On a variable-pitch rotor, a lever lifts a non-turning ring that slides along the rotor shaft. Datum: shaft axis, at the ring's mid-height.

- Ring: 15 mm across, 4.6 high, pivoting about x. Its two screws have 2 mm shoulders, 2.2 long.
- Rocker link at y = +24, on the lever's -x side, held by a shoulder screw with an M2 thread.
- Pushrod ball at y = -24, its centre 4.5 mm to the +x side, on an M2 screw with a 3 mm stand-off.
- Above the ring, two links spin with the shaft, and rise and fall with the ring. Their lowest points are 3.5 mm above the datum, at up to 9 mm radius.

The ring moves 3 mm each way, the rod's end 6 mm, so the lever tilts about 7°. A stalled servo puts up to 48 N on the rod's end. It runs in air and pool water. Build quantity is four a year.

The lever has to pass round the shaft and carry the ring on both sides, so it is a closed yoke with an arm at each end.

At stall the ends carry 48 N and the middle 96 N. The weakest place is the cheeks at the ring's pivot holes: each is 2 mm wide and 3.4 high with a 2 mm hole. There, 48 x 24 / 2 = 576 N·mm gives 188 MPa. Printed plastic would break; 7075 has ample reserve. I mill it from plate and anodise it.

The opening is 15.2 mm wide, which leaves 0.1 mm beside the ring. Along the arms it is 16.6 mm, so the ring's edges clear it when the lever tilts. At 3.4 mm thick, the tilted yoke still passes about 0.7 mm under the spinning links.

The arms are 3 mm wide, which suits the rod's offset: 1.5 + 3 = 4.5 mm. Fillets of 2.5 mm join them to the yoke. Both ends have M2 cross holes.

The part in FreeCAD (millimetres):

```python
"""Pitch lever. A yoke round the slider ring, with the rocker link at +y and the pushrod at -y."""

import FreeCAD as App
import Part
from FreeCAD import Vector

LEVER_HALF = 24
LEVER_T = 3.4
LEVER_ARM_W = 3
SIDE_PLAY = 0.1  # beside each link and cheek
SMALL_PIVOT, LARGE_PIVOT = (2, 2.2, 1.6, 1.9, 3.5, 1.5), (2.5, 4.2, 2, 3, 4.5, 1.8)  # shoulder, its length, thread, its length, head, its height
RING_D = 15
CHEEK_T, LEVER_ROOM, LEVER_FILLET = 2, 1.4, 2.5


def slot(length, width):
    """A slot along y, as thick as the lever."""
    r, y, z = width / 2, (length - width) / 2, -LEVER_T / 2
    wire = Part.Wire([
        Part.makeLine(Vector(r, -y, z), Vector(r, y, z)),
        Part.Arc(Vector(r, y, z), Vector(0, y + r, z), Vector(-r, y, z)).toShape(),
        Part.makeLine(Vector(-r, y, z), Vector(-r, -y, z)),
        Part.Arc(Vector(-r, -y, z), Vector(0, -y - r, z), Vector(r, -y, z)).toShape(),
    ])
    return Part.Face(wire).extrude(Vector(0, 0, LEVER_T))


def cross_hole(radius, y):
    """A cutter along x, right through the lever."""
    length = inside + 2 * CHEEK_T + 2
    return Part.makeCylinder(radius, length, Vector(-length / 2, y, 0), Vector(1, 0, 0))


inside = RING_D + 2 * SIDE_PLAY
arm_l = 2 * LEVER_HALF + 5
lever = slot(inside + LEVER_ROOM + 2 * CHEEK_T, inside + 2 * CHEEK_T)
arm = Part.makeBox(LEVER_ARM_W, arm_l, LEVER_T, Vector(-LEVER_ARM_W / 2, -arm_l / 2, -LEVER_T / 2))
lever = lever.fuse(arm).removeSplitter().Solids[0]

# the upright edges where the arms meet the yoke
corners = [
    e for e in lever.Edges
    if e.BoundBox.ZLength > LEVER_T / 2
    and abs(abs(e.CenterOfMass.x) - LEVER_ARM_W / 2) < 0.01
    and abs(e.CenterOfMass.y) < LEVER_HALF
]
lever = lever.makeFillet(LEVER_FILLET, corners)

lever = lever.cut(slot(inside + LEVER_ROOM, inside))
lever = lever.cut(cross_hole(SMALL_PIVOT[0] / 2, 0))
for y in (-LEVER_HALF, LEVER_HALF):
    lever = lever.cut(cross_hole(LARGE_PIVOT[2] / 2, y))

result = lever
Part.show(result)
```
